An upper arm turns ±120° in a fork. One side hangs on a reducer; this part is the journal on the other side, and eleven cables and tubes pass through it.

Distances run outward along the axis from the arm's face:

- Aluminium arm: Ø70 H7 bore, 9 deep, open inside.
- The motor's encoder, Ø46, stands on the axis and reaches 11 out. The lines pass round it, above the axis. Its two plugs stand out on one side, level with the axis, to a radius of 29.8; they reach 1 out.
- Lip seal for a Ø75 shaft, from 2 to 8.
- Ball bearing 70 × 90 × 10, from 8.5 to 18.5, fitted from outside.
- A cable saddle, 45 × 10, faces outward at 16, centred 7 above the axis, with two M3 screws 37 apart.

Radial load is up to 1 kN at work. The arm's end stop sits 48 from the axis on this side, so when the drive's peak of 178 N m holds the arm against it, up to 178 / 0.048 = 3.7 kN comes on the bearing. Temperature runs from 0 to 45 °C, plus motor heat. 400 a year.

The seal and bearing need a smooth, true surface, and the lines need the largest possible hole. I turn the stub from C45 and grind the seats. The wall is 3.5, for a Ø63 bore, which leaves 8.5 round the encoder, but only 1.7 at its plugs.

The inner end goes 8.5 into the arm with 0.09 interference. Aluminium outgrows steel by about 70 × 11e-6 × 40 = 0.03 when 40 °C warmer, and the bore's tolerance can take another 0.03, so some grip remains. Against the stop, 3.7 kN acts 17.75 from the middle of this fit, which is 7.5 long between its chamfers. That presses its edge with 3700 × 17.75 / (70 × 7.5² / 6) + 3700 / (70 × 7.5) = 107 MPa; cast A356-T6 yields at about 180, so it holds. In the middle a Ø75 collar carries the seal lip and gives the bearing its shoulder. A taper on it opens the lip at assembly.

The saddle needs a floor, so a 4 mm web closes the bore from 12 to 16, 1 clear of the encoder. Above the saddle I mill a window in the web, starting 16 above the axis, with R4.5 corners for the lines. The bore's inner mouth is flared so that it doesn't cut them. The window's edges have a 0.5 chamfer on both faces, as milled steel left sharp would cut the lines when they are drawn through. Its ends at the bore's wall, which a chamfer mill would score, are finished by hand.

The model, in OpenSCAD:

```openscad
// J2 bearing stub: z = 0 is the arm's face, +z points outward and +y up. ARM_SIDE and the other places are measured from the arm's middle, with +z up.

$fn = 180;
eps = 0.01;

LEAD_IN = 0.5;  // chamfer at seats and spigots

SADDLE_HOLES = 18.5;
SADDLE_SCREW = 3;

SEAL_LEAD = [0.5, 1.5];
J2_BEARING = [70, 90, 10];  // 6814: it floats, as the reducers take the thrust
PRESS = 0.09;  // interference in aluminium
STUB_SEAL = [75, 90, 6];  // ahead of the bearing
SEAL_GAP = 0.5;  // between a seal, which is pressed in flush, and its bearing
SHOULDER_GAP = 63;
J2_BEARING_Y = SHOULDER_GAP + STUB_SEAL[2] + SEAL_GAP;
ARM_SIDE = 61;
J2_STUB_WALL = -52;
STUB_WALL = 3.5;
STUB_WEB = 4;
STUB_WEB_AT = 77;
STUB_SADDLE_UP = 7;
STUB_FLARE = 1.5;
STUB_WINDOW_AT = 16;
STUB_WINDOW_CORNER = 4.5;
STUB_WINDOW_CHAMFER = 0.5;
STUB_WINDOW_OVER = 0.05;  // the window's outline runs so far past the bore, so that the chamfers end cleanly at the wall

J2_STUB_R = J2_BEARING[0] / 2 - STUB_WALL;
J2_STUB_END = 0.5 - ARM_SIDE - J2_STUB_WALL;
J2_STUB_FLOOR = STUB_WEB_AT - STUB_WEB - ARM_SIDE;

// An outside diameter from z0 up to z1 with a lead-in at z1.
function hub_profile(r, z0, z1, edge = LEAD_IN) =
    [[r, z0], [r, z1 - edge], [r - edge, z1]];

// From the end that is pressed into the link, over the collar on z = 0, on which the seal runs, to the bearing seat (k5).
module sleeve() {
    r = J2_BEARING[0] / 2;
    track = STUB_SEAL[0] / 2;
    collar = J2_BEARING_Y - ARM_SIDE;
    top = collar + J2_BEARING[2];
    tight = r + PRESS / 2;
    rotate_extrude()
        polygon([
            [J2_STUB_R + STUB_FLARE, J2_STUB_END],
            [tight - LEAD_IN, J2_STUB_END],
            [tight, J2_STUB_END + LEAD_IN],
            [tight, 0],
            [track, 0],
            [track, collar - SEAL_LEAD[1]],
            [track - SEAL_LEAD[0], collar],
            each hub_profile(r + 0.005, collar, top),
            [J2_STUB_R + LEAD_IN, top],
            [J2_STUB_R, top - LEAD_IN],
            [J2_STUB_R, J2_STUB_END + 2 * STUB_FLARE]
        ]);
}

module window_outline() {
    offset(r = STUB_WINDOW_CORNER) offset(delta = -STUB_WINDOW_CORNER)
        intersection() {
            circle(J2_STUB_R + STUB_WINDOW_OVER);
            translate([-1.5 * J2_STUB_R, STUB_WINDOW_AT])
                square([3 * J2_STUB_R, J2_STUB_R]);
        }
}

// The window's chamfer on the face at z = 0.
module window_chamfer() {
    hull() {
        translate([0, 0, -eps])
            linear_extrude(eps)
                offset(r = STUB_WINDOW_CHAMFER) window_outline();
        translate([0, 0, STUB_WINDOW_CHAMFER])
            linear_extrude(eps)
                window_outline();
    }
}

// What is milled out of the web: the window, with a chamfer on both faces.
module stub_window() {
    translate([0, 0, -eps])
        linear_extrude(STUB_WEB + 2 * eps)
            window_outline();
    window_chamfer();
    translate([0, 0, STUB_WEB]) mirror([0, 0, 1]) window_chamfer();
}

// The web reaches into the sleeve's wall.
module web() {
    difference() {
        cylinder(r = J2_STUB_R + STUB_WALL / 2, h = STUB_WEB);
        stub_window();
        // Threads at their major diameter
        for (x = [-SADDLE_HOLES, SADDLE_HOLES])
            translate([x, STUB_SADDLE_UP, -eps])
                cylinder(d = SADDLE_SCREW, h = STUB_WEB + 2 * eps);
    }
}

union() {
    sleeve();
    translate([0, 0, J2_STUB_FLOOR]) web();
}
```
